- A toy robot's hand: an open yellow hook about 12 mm across. It carries nothing, but children will hold the robot by it.
- Datum: the centre of the wrist's end face. The forearm is a hollow 0.22 mm steel shell, about 7.7 mm across inside, made of two halves that close on each other from either side.
- The end face has an opening 4.4 mm wide and 2.0 mm thick, half of it in each shell. On both sides of it, the shells' flat seam flange stands up to 0.1 mm proud of the face. The piece is laid in before the halves close.
- When the arm hangs, the forearm points 38 degrees below level. The hook should then open roughly straight ahead.
- No sharp edges or points.
- Needed: 4,000 a year.

The arm closes round the piece, so a headed shank holds it without glue or pin. The shank is 4.2 mm wide in the 4.4 mm opening. Inside sits a head 6.4 mm wide, and outside a neck 5.2 mm wide; neither passes through. The gap between them is 0.42 mm. The wall takes 0.22 mm of it and the proud seam flange up to 0.1 mm, which leaves 0.1 mm of play.

ABS moulded in yellow needs no paint that could wear off in the hand. Everything lies in one flat shape 1.8 mm thick, so a plain two-part mould opens across it without slides.

The hook is 12 mm wide outside and 5.8 mm inside. It is turned 33 degrees upward from the forearm's line, so it points 5 degrees below level when the arm hangs. The upper jaw is the longer one and carries a small round pad, 0.3 mm proud on both faces. The hook's edges are rounded by 0.4 mm for fingers. So are the neck's four long edges, as about 2 mm of each lies open between wrist and hook and would be sharp if left square. The two corners where the neck runs into the hook have a 0.4 mm radius as well. Only the neck's end stays square: it is never more than 0.2 mm off the wrist, out of a finger's reach.

The model, in CadQuery:

```python
"""Claw. About the centre of the wrist's face, x outward and y to the forearm's underside: an open hook with a pad at the tip of its long upper jaw, on a headed shank."""

import cadquery as cq

TIN = 0.22
CLAW_T, CLAW_R, CLAW_GAP_R, CLAW_OUT, CLAW_TURN, CLAW_NECK = 1.8, 6, 2.9, 7.7, -33, 5.2
CLAW_JAW, CLAW_EDGE, PAD_AT, PAD_D, PAD_PROUD = 8.8, 0.4, (7.1, -3), 1.8, 0.3
SHANK_W, SHANK_HEAD, SHANK_HEAD_W, CLAW_PLAY = 4.2, 2.2, 6.4, 0.2


def rounded_outline(corners):
    """A closed outline from corners (x, y, radius)."""
    points = [c[:2] for c in corners]
    outline = cq.Sketch().polygon(points + points[:1])
    for x, y, r in corners:
        if r:
            outline.reset().vertices(cq.selectors.NearestToPointSelector((x, y, 0))).fillet(r)
    return outline.reset()


out, gap, ring = CLAW_R, CLAW_GAP_R, (CLAW_R + CLAW_GAP_R) / 2
back = [(-out, -out, out - 0.4), (-out, out, out - 0.4)]
short_jaw = [(3.2, out, 4), (5.5, 2.9, 0.8), (4.1, 1.6, 0.7), (1.7, gap, 2.5)]
throat = [(-gap, gap, gap - 0.1), (-gap, -gap, gap - 0.1)]
long_jaw = [(1.2, -gap, 3), (CLAW_JAW - 0.4, -1.3, 1.1), (CLAW_JAW, -3.8, 1.1), (1.4, -out, 5)]
hook = cq.Plane(origin=(CLAW_OUT, 0, 0)).rotated((0, 0, CLAW_TURN))

neck = cq.Workplane(origin=(CLAW_PLAY / 2, 0, 0)).box(
    CLAW_OUT - ring, CLAW_NECK, CLAW_T, centered=(False, True, True)
)
part = (
    cq.Workplane(hook)
    .workplane(offset=-CLAW_T / 2)
    .placeSketch(rounded_outline(back + short_jaw + throat + long_jaw))
    .extrude(CLAW_T)
    .union(neck)
)
part = part.edges("|Z").sort(lambda e: e.Center().x)[2:4].fillet(CLAW_EDGE)  # where the neck runs into the hook
part = part.faces("|Z").edges("not <X").fillet(CLAW_EDGE)  # all but the neck's end, which lies against the wrist

pad = cq.Workplane(hook).center(*PAD_AT).cylinder(CLAW_T + 2 * PAD_PROUD, PAD_D / 2)
part = part.union(pad).edges("<Z or >Z").fillet(PAD_PROUD - 0.05)

shank = cq.Workplane().box(2, SHANK_W, CLAW_T)
head = (
    cq.Workplane(origin=(-TIN - CLAW_PLAY / 2 - SHANK_HEAD / 2, 0, 0))
    .box(SHANK_HEAD, SHANK_HEAD_W, CLAW_T)
    .edges("|Z")
    .fillet(0.6)
)

result = part.union(shank.union(head))
```
